A finger pulls this lever to unlatch a server drive tray and then draws the tray out with it. Datum: the pivot's axis, at the bay's floor; x right, y rearwards, z up.

- Pivot: 2 mm pin.
- Housing: front face y = -3.3; opening z = 1.5 to 7.3, up to x = 18.8. An inner wall at y = 5.25, x = 3.5 to 15.7, stops the lever when shut. A pad at y = -1.6, x = 18.8 to 21.2, z up to 3.4, must stop it at 16° open.
- Lamps start at x = 22 and stay visible.
- Sliding hook: centred on y = 8.2, with a face at x = 1.2 to push right by at least 2 mm. The hook's bridge passes overhead at z = 5.2. It resists with 4.3 N, rising to 10.7 N.
- A 2 mm spring, axis x = 5.7, z = 5.9, pushes forwards from y = 5.25; its other end is at y = 0.3.
- Finger force to unlatch: at most 15 N. Pull: 40 N; lean: 20 N up or down.
- V-0 plastic, 30,000 a year.

The lever is a bell crank. A tail 8.5 mm long moves the hook 8.5 × sin 16° = 2.34 mm. The nail pulls behind the plate's end, at least 18.3 mm from the pivot, so unlatching takes about 5 N before friction.

The tail's top is at z = 4.85, 0.35 mm under the hook's bridge. The arm fills z = 1.7 to 7.1, with 0.2 mm to the opening above and below. The opening's edges therefore carry a hand that leans on the plate.

The stop lug's front face is slanted by 16° and lands flat on the pad. The recess is slightly nearer the pivot than the lug, so most of a 40 N pull goes into the pad and the rest into the pin.

The front plate is 2.8 mm thick and ends at x = 20.3, clear of the lamps. A slope in the recess leads a nail behind its end.

It is moulded in PC-ABS V0, with one slide for the recess. The thick arm and the tail's root are cored out to even the walls.

CAD program (CadQuery, mm):

```python
"""Handle."""

import math
import cadquery as cq

DRAFT = 0.5
BODY_H = 9.3
FLOOR_Z = 1.5
ROOM_Y = (-20.4, -2.3)
PIVOT = (-11, -18.3)
PIN_D = 2
SWING = 16
ARM_Z, ARM_BACK, HUB_R, TAIL_L, TAIL_R = (1.7, 7.1), 3.7, 2.1, 8.5, 1.2
PLATE_Y, PLATE_Z = (-7.8, -5), (0.8, BODY_H)  # y from the pivot
FINGER_X, FINGER_Z, FINGER_R, FINGER_END = (10.7, 18.3), (2.7, 6.1), 0.6, 3
STEM_X, LUG_X, LUG_REAR = (8, 17.8), 20.3, 5.25
ARM_CORE = (HUB_R + 0.9, FINGER_X[0] - 1.4), (0.3, ARM_BACK - 1.4)
STOP_Y = ROOM_Y[0] + 0.5
LUG_ROOT, LUG_TIP = ((STOP_Y - PIVOT[1]) / math.cos(math.radians(SWING)) + x * math.tan(math.radians(SWING)) for x in (STEM_X[1], LUG_X))
TRACK_Y = (-11.85, -8.35)
HOOK_Z = 5.2
TAIL_TOP = HOOK_Z - 0.35
OPENER_X = 5.7
OPENER_Y = (0.3, LUG_REAR)
OPENER_D = 2


def about(middle, size):
    return middle - size / 2, middle + size / 2


def span(u, v, r):
    """A rounded rectangle between two pairs of limits."""
    middle = (sum(u) / 2, sum(v) / 2)
    return cq.Sketch().push([middle]).rect(u[1] - u[0], v[1] - v[0]).reset().vertices().fillet(r).reset()


def outline(points):
    """A polygon; a third number rounds that corner."""
    shape = cq.Sketch().polygon([p[:2] for p in points + points[:1]])
    for u, v, r in (p for p in points if len(p) == 3):
        shape = shape.vertices(cq.selectors.NearestToPointSelector((u, v, 0))).fillet(r).reset()
    return shape


def level(z):
    return cq.Workplane("XY", origin=(0, 0, z))


(front, back), part_z = PLATE_Y, ARM_Z[0]

# Plate, with rounded corners at its free end and a bevel round its face
handle = (
    cq.Workplane("XZ", origin=(0, front, 0))
    .placeSketch(outline([(-7, PLATE_Z[0]), (LUG_X, PLATE_Z[0], part_z - PLATE_Z[0]), (LUG_X - 0.1, PLATE_Z[1], 1.5), (-7, PLATE_Z[1])]))
    .extrude(-5)
    .faces("<Y").edges().chamfer(0.7)
)
handle = handle.intersect(
    level(PLATE_Z[0] - 0.1)
    .placeSketch(outline([(-3.2, front), (LUG_X + 1, front), (LUG_X + 1, back), (-2.4, back), (-3.5, back + 1.1), (-4.6, back + 1.1), (-5.7, back - 0.1)]))
    .extrude(BODY_H, taper=DRAFT)
)

# Stem with its stop lug, arm and hub; the tail draws the hook in
stem = (
    outline([(0, -1.1), (STEM_X[0], -1.1, 1), (STEM_X[0], back - 0.5), (FINGER_X[1] - 0.1, back - 0.5), (STEM_X[1], LUG_ROOT), (LUG_X, LUG_TIP),
             (LUG_X, LUG_REAR, 0.8), (FINGER_X[0], LUG_REAR, 0.5), (STEM_X[0] + 1, ARM_BACK), (STEM_X[0] + 1, 1.5, 0.5), (0, 1.5)])
    .circle(HUB_R)
    .clean()
)
handle = handle.union(level(part_z).placeSketch(stem).extrude(ARM_Z[1] - part_z, taper=DRAFT))
tail = (
    outline([(0.1 - HUB_R, 0), (STEM_X[0] + 1.5, 0), (STEM_X[0] + 1.5, ARM_BACK), (TAIL_R - 0.1, ARM_BACK), (TAIL_R - 0.1, TAIL_L), (0.05 - TAIL_R, TAIL_L),
             (-1.6, TAIL_L - 2), (0.1 - HUB_R, TAIL_L - 3.5)])
    .push([(0, TAIL_L)]).circle(TAIL_R).reset()
    .push([(0, TAIL_L + TAIL_R - 0.25 / 2)]).rect(2 * TAIL_R, 0.25, mode="s").reset()  # flat for the gate
    .clean()
)
handle = handle.union(level(part_z).placeSketch(tail).extrude(TAIL_TOP - part_z))
handle = handle.union(
    level(part_z)
    .placeSketch(outline([(0.1 - HUB_R, 0), (4.6, 0), (1.4, TRACK_Y[0] - PIVOT[1] - 0.6), (-1.4, TRACK_Y[0] - PIVOT[1] - 0.6)]))
    .extrude(ARM_Z[1] - part_z, taper=DRAFT)
)

# Seat of the opening spring; the arm is cored out from below and the tail's root from above
left, right = about(OPENER_X, OPENER_D + 0.3)
handle = handle.cut(
    level(TAIL_TOP)
    .placeSketch(outline([(left, OPENER_Y[0]), (right, OPENER_Y[0]), (right, 2), (left - 0.5, 2)]))
    .extrude(ARM_Z[1] - TAIL_TOP)
)
handle = handle.cut(level(part_z).placeSketch(span(*ARM_CORE, 0.5)).extrude(TAIL_TOP - part_z - 1.4, taper=2))
handle = handle.cut(
    level(ARM_Z[1])
    .placeSketch(outline([(-0.5, 2.3, 0.4), (1.9, 2.3, 0.4), (0.7, 4.5, 0.4), (-0.3, 4.5, 0.4)]))
    .extrude(part_z + 1.4 - ARM_Z[1], taper=1)
)
handle = handle.union(level(FLOOR_Z + 0.05).circle(HUB_R - 0.3).extrude(part_z - FLOOR_Z))
handle = handle.cut(cq.Workplane("XY").cylinder(2 * BODY_H, PIN_D / 2 + 0.11))

# Finger recess, whose slope leads a nail behind the plate's end
handle = handle.cut(
    level(2.1)
    .placeSketch(outline([(8.3, front), (FINGER_X[1], front), (FINGER_X[1], back - 1), (FINGER_X[0], back - 1), (8.3, front + 0.3)]))
    .extrude(5.5)
)
handle = handle.cut(
    cq.Workplane("XZ", origin=(0, back - 1, 0))
    .placeSketch(span(FINGER_X, FINGER_Z, FINGER_R))
    .extrude(back - 1 - FINGER_END, taper=DRAFT)
)

result = handle
```
